Background: a humanoid robot's lower leg is a pair of parallel plates that must stay a fixed distance apart. The same spacer also carries the computer tray in the chest.

Requirements:
- Facing plates are 58 mm apart, inner face to inner face.
- An M6 screw enters from each side on the spacer's axis and needs 10 mm of thread.
- In the leg, one spacer is also the knee's end stop. When the robot kneels with its power off, a metal nose presses on the spacer's side with 800 N; take this at mid-length.
- Both ends must be interchangeable.
- Dry indoor use.
- 600 a year.

The stop load is the hardest thing that the diameter must stand. With 800 N in the middle of a 58 mm span, the bending moment is 800 × 58 / 4 = 11.6 N m. A solid 15 mm round has a section modulus of 331 mm³, so the stress is 35 MPa, low for 6061-T6.

The post is a plain turned bar, 58 mm long, with square ends that set the plate spacing. Each end has a blind M6 thread. It is tapped 11.5 mm deep for the 10 mm of screw and drilled to 13.5 mm. That leaves 31 mm of solid bar in the middle, where the bending is greatest, and 4.5 mm of wall round each thread.

The two ends are alike, so a fitter can't put it in the wrong way round. Small 0.4 mm chamfers take off the burrs and let the faces sit flat on the plates.

The part in CadQuery (millimetres):

```python
"""Post."""

import cadquery as cq

PITCH = {2: 0.4, 2.5: 0.45, 3: 0.5, 4: 0.7, 5: 0.8, 6: 1, 8: 1.25}
FORK = 29
POST_D = 15
POST_THREAD = (6, 10)


def tap(body, face, d, engagement):
    """Blind threads: tapped 1.5 pitches past the screw's tip, and drilled 2 more."""
    depth = engagement + 1.5 * PITCH[d]
    return (
        body.faces(face)
        .workplane(origin=(0, 0, 0))
        .cboreHole(d - PITCH[d], d, depth, depth + 2 * PITCH[d])
    )


post = cq.Workplane("XY").circle(POST_D / 2).extrude(FORK, both=True).edges("%CIRCLE").chamfer(0.4)
for end in (">Z", "<Z"):
    post = tap(post, end, *POST_THREAD)

result = post
```
